Cover for the service opening in the back of an indoor robot. It also lets cooling air in and out.

- Datum: the centre of the opening, on the flat outer face of the panel.
- Opening: 156 mm wide, 166 mm high, corners of 14 mm radius.
- The panel has four M4 threads behind it, 88 mm to each side and 75 mm up and down.
- Flat room round the opening: 102 mm to each side, 109 mm up, 118 mm down to a row of switches.
- The cover carries a 60 x 60 x 15 mm fan of 40 g inside, with four holes on a 50 mm square. Warm air leaves at the top.
- Fingers must not reach the blades.
- It comes off often, with one hand tool, and is painted to match the white shell.
- 50 a year.

The panel is flat and the load is one small fan, so a flat 3 mm ABS plate is enough. A CNC router with a 3 mm cutter makes outline, slots and holes in one clamping, and the plate is then painted. A laser is ruled out: it melts the edges of ABS and drives poisonous fumes from it.

At 196 x 206 mm it overlaps the opening by 20 mm all round, which hides the edge and reaches the four threads. Their holes are 4.5 mm.

The fan sits 50 mm above the centre, where warm air gathers. Six slots, 40 mm long, lie in front of it. Five slots of 110 mm, 55 mm below the centre, let air in. Their 2,180 mm2 is more than twice the outlet's 940 mm2, so the inlet does not choke the fan.

All slots are 4 mm wide, too narrow for a finger, with 4 mm bars between them. The fan's holes keep over 4 mm of plate to the nearest slot.

The part in FreeCAD (millimetres):

```python
"""Hatch. Hatch with the fan's outlet above and the inlet below"""

import FreeCAD as App
import Part
from FreeCAD import Vector

WALL = 3
HATCH_W = 196
HATCH_H = 206
HATCH_R = 14
HATCH_PITCH = (176, 150)
FAN_PITCH = 50
FAN_UP = 50
VENT_W, VENT_PITCH, FAN_VENT_L, INLET_VENT_L, INLET_DOWN = 4, 8, 40, 110, 55
CLEAR = {3: 3.4, 4: 4.5, 5: 5.5, 6: 6.6}  # clearance holes


def grid(across, along, x=0, y=0):
    """The corners of a hole pattern about x, y."""
    return sorted({(x + i * across / 2, y + j * along / 2) for i in (-1, 1) for j in (-1, 1)})


def slot(length, width, y):
    """A slot along x, centred on x = 0, as deep as the wall."""
    r = width / 2
    a = length / 2 - r
    wire = Part.Wire([
        Part.LineSegment(Vector(-a, y - r, 0), Vector(a, y - r, 0)).toShape(),
        Part.Arc(Vector(a, y - r, 0), Vector(a + r, y, 0), Vector(a, y + r, 0)).toShape(),
        Part.LineSegment(Vector(a, y + r, 0), Vector(-a, y + r, 0)).toShape(),
        Part.Arc(Vector(-a, y + r, 0), Vector(-a - r, y, 0), Vector(-a, y - r, 0)).toShape(),
    ])
    return Part.Face(wire).extrude(Vector(0, 0, WALL))


FAN_SCREWS = grid(FAN_PITCH, FAN_PITCH, 0, FAN_UP)

hatch = Part.makeBox(HATCH_W, HATCH_H, WALL, Vector(-HATCH_W / 2, -HATCH_H / 2, 0))
corners = [e for e in hatch.Edges if e.BoundBox.ZLength > WALL / 2]
hatch = hatch.makeFillet(HATCH_R, corners)

cutters = [
    Part.makeCylinder(CLEAR[4] / 2, WALL, Vector(x, y, 0))
    for x, y in grid(*HATCH_PITCH) + FAN_SCREWS
]
for up, length, count in ((FAN_UP, FAN_VENT_L, 6), (-INLET_DOWN, INLET_VENT_L, 5)):
    for i in range(count):
        cutters.append(slot(length, VENT_W, up + (i - (count - 1) / 2) * VENT_PITCH))

result = hatch.cut(cutters)
Part.show(result)
```
